A touch screen is bonded behind the front wall of a heated 3D printer. Its back needs a cover against filament scraps and the hot bed that passes close by.

Datum: middle of the screen on the wall's inner face; x toward the machine's left, y up, z into the chamber.

- Screen: glass 105.5 × 67 × 4 mm; electronics up to z 13; 1.5 W.
- Cable: plugged in near x −20, y −20; leaves toward −x along the wall.
- Wall: four M3 studs at x ±62.5, y −6 and 20. They may be 0.5 mm out of place.
- Below: a fixed ledge, flat on top at y −28 from z 20 to 27, closes the underside.
- Bed: passes at z 29.
- Door opening: begins at y 56.
- No scraps may lie on top. Air up to 70 °C.
- Removable for service; 400 a year.

Scraps must slide off and the bed must pass, which leads to a wedge. Its main face leans 20° from upright and runs out at the wall at y 49, so there is no shelf on top. At its deepest it stands 24 mm from the wall, 5 mm short of the bed.

- **Sheet:** 1 mm steel, laser-cut and folded, then powder-coated. It carries nothing but itself.
- **Width:** 110 mm outside leaves about 1 mm beside the glass at each end.
- **Band:** below the slope an upright band, about 14 mm high, comes down to 0.2 mm above the ledge.
- **Flanges:** one on each cheek takes the studs in 4.2 mm holes. These give 0.6 mm of play, enough for studs that are 0.5 mm out.
- **Cable:** a notch 13 mm deep in one cheek lets it out along the wall, so the cover comes off without unplugging.
- **Vents:** three 4.5 mm holes in the band let air in at the bottom. The screen warms it, and it leaves above the cheeks, where the slope's sides are open from y 28 to 49. A 22 × 6 mm slot lies beside the holes.

The model, in CadQuery:

```python
"""Screen cover. A wedge on the wall z = 0, with y up: a sloped face, an upright band under it, and two cheeks with a flange each."""

import math
import cadquery as cq

LIGHT_SHEET = 1
CLEAR = {2: 2.4, 3: 3.4, 4: 4.5, 5: 5.5}
ALIGNING_HOLE = {3: 4.2, 4: 6}
CORNER_GAP = 0.2  # to the ledge and, at the slope's upper edge, to the wall
SEAM_LAP = 12  # the flat of a flange
SIDES = (-1, 1)  # right, left
COVER_W, COVER_DEEP, COVER_CREASE, COVER_SLOPE = 110, 24, -14, 20  # heights on cover and ledge count from the screen's middle
COVER_CHEEK, COVER_STUDS = 46, (125, 26, (0, 7))  # a cheek's length up the slope; the studs' pattern and its middle
LEDGE_TOP = -28
COVER_NOTCH = 13
COVER_VENTS_AT, COVER_VENT_PITCH, COVER_PORT_AT, COVER_PORT = (-36, -21), 13, (21, -22), (22, 6)
DOWN = (0, 0, -1)
REAR = (1, 0, 0)


def slab(xs, ys, zs):
    """A box between two values on each axis."""
    return (
        cq.Workplane("XY")
        .box(xs[1] - xs[0], ys[1] - ys[0], zs[1] - zs[0], centered=False)
        .translate((xs[0], ys[0], zs[0]))
    )


def folded(points, t):
    """The section of a bent sheet: one face runs along the points, the metal lies to its left, as do the bends; the inside radius is t."""
    face = [cq.Vector(*point) for point in points]
    ways = [(b - a).normalized() for a, b in zip(face, face[1:])]
    lefts = [cq.Vector(-way.y, way.x) for way in ways]
    back = [p + (a + b) * (t / (1 + a.dot(b))) for p, a, b in zip(face, [lefts[0], *lefts], [*lefts, lefts[-1]])]
    section = cq.Sketch().polygon([*face, *back[::-1], face[0]])
    for outer, inner in list(zip(face, back))[1:-1]:
        section = section.reset().vertices(cq.selectors.NearestToPointSelector(inner.toTuple())).fillet(t)
        section = section.reset().vertices(cq.selectors.NearestToPointSelector(outer.toTuple())).fillet(2 * t)
    return section.reset()


t, x, slant = LIGHT_SHEET, COVER_W / 2, math.radians(COVER_SLOPE)
slope = cq.Plane((0, COVER_CREASE, COVER_DEEP), xDir=REAR, normal=(0, math.sin(slant), math.cos(slant)))
foot = LEDGE_TOP + CORNER_GAP


def on_slope(up, under=0):
    return slope.toWorldCoords((0, up, -under)).toTuple()[1:]


low, high = on_slope(0, 3 * t), on_slope(COVER_CHEEK, 3 * t)

# sloped face and upright band
front = folded([on_slope((COVER_DEEP - t - CORNER_GAP) / math.sin(slant)), on_slope(0), (foot, COVER_DEEP)], t)
cover = cq.Workplane("YZ").placeSketch(front).extrude(x - 2 * t, both=True)

# bends between the sloped face and the cheeks
across = cq.Plane((0, *on_slope(COVER_CHEEK)), xDir=REAR, normal=slope.yDir * -1)
bends = folded([(x, -3 * t), (x, 0), (-x, 0), (-x, -3 * t)], t)
cover = cover.union(cq.Workplane(across).placeSketch(bends).extrude(COVER_CHEEK - 2 * t))

# cheeks
for start in (-x, x - t):
    cover = cover.union(
        cq.Workplane("YZ", origin=(start, 0, 0))
        .polyline([low, high, (high[0], 0), (foot, 0), (foot, low[1])])
        .close()
        .extrude(t)
    )

# flanges, each folded between two reliefs
middle, half = (COVER_CREASE + high[0]) / 2, (high[0] - COVER_CREASE) / 2
flange = folded([(-3 * t, 0), (0, 0), (0, 2 * t + SEAM_LAP)], t)
for s in SIDES:
    cover = cover.cut(slab(sorted((s * (x - t), s * x)), (COVER_CREASE - t, high[0] + t), (0, 3 * t)))
    edge = cq.Plane((s * (x - t), middle, 0), xDir=DOWN, normal=(0, -s, 0))
    cover = cover.union(cq.Workplane(edge).placeSketch(flange).extrude(half, both=True))

studs_w, studs_h, studs_at = COVER_STUDS
cover = cover.cut(
    cq.Workplane("XY")
    .center(*studs_at)
    .rarray(studs_w, studs_h, 2, 2)
    .circle(ALIGNING_HOLE[3] / 2)
    .extrude(t)
)
cover = cover.cut(slab((-x, t - x), (foot, COVER_CREASE), (0, COVER_NOTCH)))  # cable way

# vents and port
band = cq.Workplane("XY", origin=(0, 0, COVER_DEEP - t))
vents = band.center(*COVER_VENTS_AT).rarray(COVER_VENT_PITCH, 1, 3, 1).circle(CLEAR[4] / 2).extrude(t)
port = (
    cq.Workplane("XY", origin=(*COVER_PORT_AT, COVER_DEEP - t))
    .rect(*COVER_PORT)
    .extrude(t)
    .edges("|Z")
    .fillet(0.5)
)
cover = cover.cut(vents).cut(port)

result = cover
```
